This is the board of a table-top wire cheese slicer; it carries blocks up to 80 mm wide and 120 mm long, with 100 N spread by the cheese, and is washed by hand. Take the datum on the face that the hinge bracket stands on, below the point where the wire crosses the hinge axis, with x toward the handle, y along the axis and z up. The axis is at z = 10 and the wire, 0.5 mm thick, sweeps the plane y = 0 from 135 degrees open to closed, where it must rest on the board about 112 mm from the axis, just below level. The bracket covers x -8 to 11 and y 3 to 56, is 16 mm high, and has 3 mm pegs, 0.9 mm long, at (4, 16) and (4, 43); a pin on the arm sweeps up to z = 18.1. The arm's leg comes in along the axis and bends away from y = 80 on. Four push-in rubber feet have 4 mm necks. We need 50,000 a year.

The board has to house a hinge, let a wire sink through it and stay light, so it is a shell folded from 1 mm stainless 430. The deck's underside is 19 mm above the bracket's face, which clears the pin by 0.9 mm. The flat deck is 121 x 220 mm, with 148.5 mm on the block's side of the wire. The 32 mm flanges give the bracket and the feet a flat seat, and the open ends let the leg in.

The slot is 2 mm wide, 0.75 mm more than the wire on each side. It stops at z = 8.5, where the closed wire comes to rest; the metal below it joins the two parts of the deck.

A progressive die pierces, cuts and folds the sheet, with 2 mm inside radii. The slot crosses the bends, so it is sawn after forming, straight through both sides. Peg holes are 3.1 mm, and the flanges' inner corners are rounded to 10 mm.

The part in CadQuery (millimetres):

```python
"""Base. Origin in the middle of the board, on the flanges' underside; the brief's datum is at (-46, 38.5, 1), its axes the same."""

import cadquery as cq
from math import cos, radians, sin

LENGTH, WIDTH, HEIGHT, SHEET = 220, 132, 21, 1
CORNER_R, CORNER_ANGLE = 3, 60  # outside radius and turn, above and below each bulged side
LAND = 1.1  # straight between a corner and the bulge
FLANGE, FLANGE_R = 32, 10
SLOT_W, SLOT_Y, SLOT_BOTTOM = 2, 38.5, 9.5
FOOT_X, FOOT_Y, FOOT_HOLE = 44.5, 101, 4  # the four feet, each way from the middle, and their holes' diameter
CORNER = radians(CORNER_ANGLE)
BULGE_R = (HEIGHT / 2 - CORNER_R * (1 - cos(CORNER)) - LAND * sin(CORNER)) / cos(CORNER)
DECK_HALF = WIDTH / 2 - CORNER_R * sin(CORNER) - LAND * cos(CORNER) - BULGE_R * (1 - sin(CORNER))
PIVOT_X = -46
PEG_HOLE = 3.1
PEGS = [(4, 16), (4, 43)]
FEET = [(x, y) for y in (-FOOT_Y, FOOT_Y) for x in (-FOOT_X, FOOT_X)]

# Ends of the land: x, and height above the bottom or below the deck
land_x1 = DECK_HALF + CORNER_R * sin(CORNER)
land_z1 = CORNER_R * (1 - cos(CORNER))
land_x2 = land_x1 + LAND * cos(CORNER)
land_z2 = land_z1 + LAND * sin(CORNER)

base = (
    cq.Workplane("XZ", origin=(0, LENGTH / 2, 0))
    .moveTo(-DECK_HALF, HEIGHT)
    .lineTo(DECK_HALF, HEIGHT)
    .tangentArcPoint((land_x1, HEIGHT - land_z1), relative=False)
    .lineTo(land_x2, HEIGHT - land_z2)
    .tangentArcPoint((land_x2, land_z2), relative=False)
    .lineTo(land_x1, land_z1)
    .tangentArcPoint((DECK_HALF, 0), relative=False)
    .lineTo(-DECK_HALF, 0)
    .tangentArcPoint((-land_x1, land_z1), relative=False)
    .lineTo(-land_x2, land_z2)
    .tangentArcPoint((-land_x2, HEIGHT - land_z2), relative=False)
    .lineTo(-land_x1, HEIGHT - land_z1)
    .tangentArcPoint((-DECK_HALF, HEIGHT), relative=False)
    .close()
    .extrude(LENGTH)
    .faces("|Y")
    .shell(-SHEET)
)

# Open the bottom between the flanges and round the flange corners
base = (
    base.cut(cq.Workplane("XY").box(WIDTH - 2 * FLANGE, 2 * LENGTH, HEIGHT))
    .edges("|Z")
    .fillet(FLANGE_R)
)

# The slot runs half way down both sides
base = base.cut(
    cq.Workplane("XY", origin=(0, SLOT_Y, SLOT_BOTTOM))
    .box(2 * WIDTH, SLOT_W, HEIGHT, centered=(True, True, False))
)

# Foot and peg holes through the flanges
base = base.cut(
    cq.Workplane("XY").pushPoints(FEET).circle(FOOT_HOLE / 2).extrude(SHEET)
)
base = base.cut(
    cq.Workplane("XY", origin=(PIVOT_X, SLOT_Y, 0))
    .pushPoints(PEGS)
    .circle(PEG_HOLE / 2)
    .extrude(SHEET)
)

result = base
```
